The lid closes a robot's gearbox and carries three 9.3 kg motors. Its datum is the joint face and the forearm's axis, with y to the left. The gearbox is 530 wide and 214 high in the middle, narrowing to z −94 to 76 at its ends, with M8 threads at y/z ±246/±52, ±172/±76 and ±80/±92 and 8 mm dowels at y ±246. Each motor has a 130 mm square flange, a 110 pilot and four M8 screws on a 145 circle. Two stand at y 144 and −134 and bring out pinions 60 across when removed. The third, at y 0, drives a shaft that ends 38 mm behind the joint, through a coupling 52 across that starts 25 mm from the motor's face and is 56 long. Two idler pins, 32 across, sit at y 81 and −71, each drawn in by an M6 screw, with up to 1330 N sideways. Low weight matters. 300 a year.

Light, flat and full of bosses: I sand cast it in A356 with a core for each motor's bore. The plate is 22 thick. That gives the outer motors' M8 screws 22 mm of thread, and the idler pins a 13 mm deep seat with 9 mm left behind for their M6.

The middle motor stands on a square tower, its face 97 mm behind the joint. The coupling then ends 16 mm behind the joint and grips the last 22 mm of the shaft. All three openings are cast at 66, so a 60 mm pinion comes out with its motor and the lid stays on. Pilot seats are 6 deep.

Gear centres depend on where the lid sits, so one dowel has a round hole and places it. The other stands in a slot pointing at the first and only stops it turning.

The model, in CadQuery:

```python
"""Gearbox lid. x runs forward along the forearm's axis, y to the left and z up; the joint face lies at x = -138."""

import math
import cadquery as cq

STOCK = 3  # on cast faces that are machined
DRAFT = 1.5
LEAD_IN = 0.5
SLOT_PLAY, SLOT_ROOM = 0.02, 0.5  # of a dowel in its slot: across, and toward each end
TOOLING = 8  # holes by which a casting is screwed to the mill's plate
DRILL_TIP = math.tan(math.radians(31))

MODULE = 2
WRIST_PINION, WRIST_IDLER, ROLL_GEAR, BEND_GEAR = 28, 35, 46, 36  # teeth


def centres(a, b):
    return MODULE * (a + b) / 2


def back(x, y=0):
    """A workplane that faces backward; its local coordinates are (z, y)."""
    return cq.Workplane("ZY", origin=(x, y, 0))


def front(x):
    """A workplane that faces forward; its local coordinates are (y, z)."""
    return cq.Workplane("YZ", origin=(x, 0, 0))


def spun(points):
    """A contour of corners (r, z) revolved about z."""
    return cq.Workplane("XZ").polyline(points).close().revolve(360, (0, 0, 0), (0, 1, 0)).val()


def placed(places, tool):
    return places.eachpoint(lambda loc: tool.moved(loc), True)


GEARBOX_X, GEARBOX_HIGH, WING_Y, WING_Z = -138, 107, 265, (-94, 76)
LID_X = -160
TWIST_MOTOR_X = -235
LID_THICK = GEARBOX_X - LID_X
MOTOR_PILOT, MOTOR_CIRCLE, PILOT_DEPTH = 110, 145, 6
CORED = 66
IDLERS_Y = centres(ROLL_GEAR, WRIST_IDLER), -centres(BEND_GEAR, WRIST_IDLER)  # roll, bend
WRIST_MOTORS_Y = [y + math.copysign(centres(WRIST_IDLER, WRIST_PINION), y) for y in IDLERS_Y]
WING = [(92, 18 - GEARBOX_HIGH), (WING_Y - 16, WING_Z[0] + 16), (WING_Y - 16, WING_Z[1] - 16), (92, GEARBOX_HIGH - 18)]
WINGS = [*WING, (0, GEARBOX_HIGH - 16), *((-y, z) for y, z in WING[::-1]), (0, 16 - GEARBOX_HIGH)]
LID_SPOTS = [(s * y, t * z) for y, z in ((246, 52), (172, 76), (80, 92)) for s in (1, -1) for t in (1, -1)]
LID_DOWEL_SPOTS = [(246, 0), (-246, 0)]

# Casting: the wings and the twist motor's tower
lid = (
    back(GEARBOX_X + STOCK)
    .polyline([(z, y) for y, z in WINGS])
    .close()
    .offset2D(16)
    .extrude(LID_THICK + 2 * STOCK, taper=DRAFT)
)
tower = back(LID_X).rect(106, 106).offset2D(14).extrude(LID_X - TWIST_MOTOR_X + STOCK, taper=DRAFT)
lid = lid.union(tower)

# Milled faces: joint face, backs of the wings, tower
lid = lid.cut(front(GEARBOX_X).rect(2 * WING_Y + 8, 2 * GEARBOX_HIGH + 8).extrude(STOCK + 1))
back_y = (68 + WING_Y + 4) / 2
lid = lid.cut(
    back(LID_X)
    .pushPoints([(0, back_y), (0, -back_y)])
    .rect(2 * GEARBOX_HIGH + 4, WING_Y + 4 - 68)
    .extrude(STOCK + 1)
)
lid = lid.cut(back(TWIST_MOTOR_X).rect(136, 136).extrude(STOCK + 1))

# Motor seats
lid = lid.cut(
    front(GEARBOX_X)
    .pushPoints([(y, 0) for y in (*WRIST_MOTORS_Y, 0)])
    .circle(CORED / 2)
    .extrude(TWIST_MOTOR_X - GEARBOX_X)
)
for x, y in [*((LID_X, y) for y in WRIST_MOTORS_Y), (TWIST_MOTOR_X, 0)]:
    lid = lid.cut(back(x, y).circle(MOTOR_PILOT / 2).extrude(-PILOT_DEPTH))

# Idler seats
idler_seat = spun([(0, 0), (16 + LEAD_IN, 0), (16, -LEAD_IN), (16, -13), (0, -13)])
lid = lid.cut(placed(front(GEARBOX_X).pushPoints([(y, 0) for y in IDLERS_Y]), idler_seat))

# Motor screws, M8: through the wings, blind in the tower
for y in WRIST_MOTORS_Y:
    lid = lid.cut(back(LID_X, y).polarArray(MOTOR_CIRCLE / 2, 45, 360, 4).circle(4).extrude(-LID_THICK))
depth = LID_THICK + 2
end = depth + 3 * 1.25
tapped_hole = spun([(0, 0), (4, 0), (4, -depth), (3.4, -depth), (3.4, -end), (0, -end - 3.4 * DRILL_TIP)])
lid = lid.cut(placed(back(TWIST_MOTOR_X).polarArray(MOTOR_CIRCLE / 2, 45, 360, 4), tapped_hole))

# Idler screws, M6
lid = lid.cut(front(GEARBOX_X - 13).pushPoints([(y, 0) for y in IDLERS_Y]).circle(3).extrude(13 - LID_THICK))

# Lid screws, dowel hole and the slot for the second dowel
lid = lid.cut(front(GEARBOX_X).pushPoints(LID_SPOTS).circle(9 / 2).extrude(-LID_THICK))
lid = lid.cut(front(GEARBOX_X).pushPoints(LID_DOWEL_SPOTS[:1]).circle(8 / 2).extrude(-LID_THICK - STOCK))
lid = lid.cut(
    front(GEARBOX_X)
    .pushPoints(LID_DOWEL_SPOTS[1:])
    .slot2D(8 + SLOT_PLAY + 2 * SLOT_ROOM, 8 + SLOT_PLAY)
    .extrude(-LID_THICK - 1)
)

# Tooling holes, widened at both ends
lid = lid.cut(
    front(GEARBOX_X).polarArray(92 / 2, 45, 360, 4).circle(TOOLING / 2).extrude(TWIST_MOTOR_X - GEARBOX_X)
)
for plane, depth in ((front(GEARBOX_X), 8), (back(TWIST_MOTOR_X), 14)):
    widening = spun([(0, 0), (6.5, 0), (6.5, -depth), (0, -depth - 6.5 * DRILL_TIP)])
    lid = lid.cut(placed(plane.polarArray(92 / 2, 45, 360, 4), widening))

result = lid
```
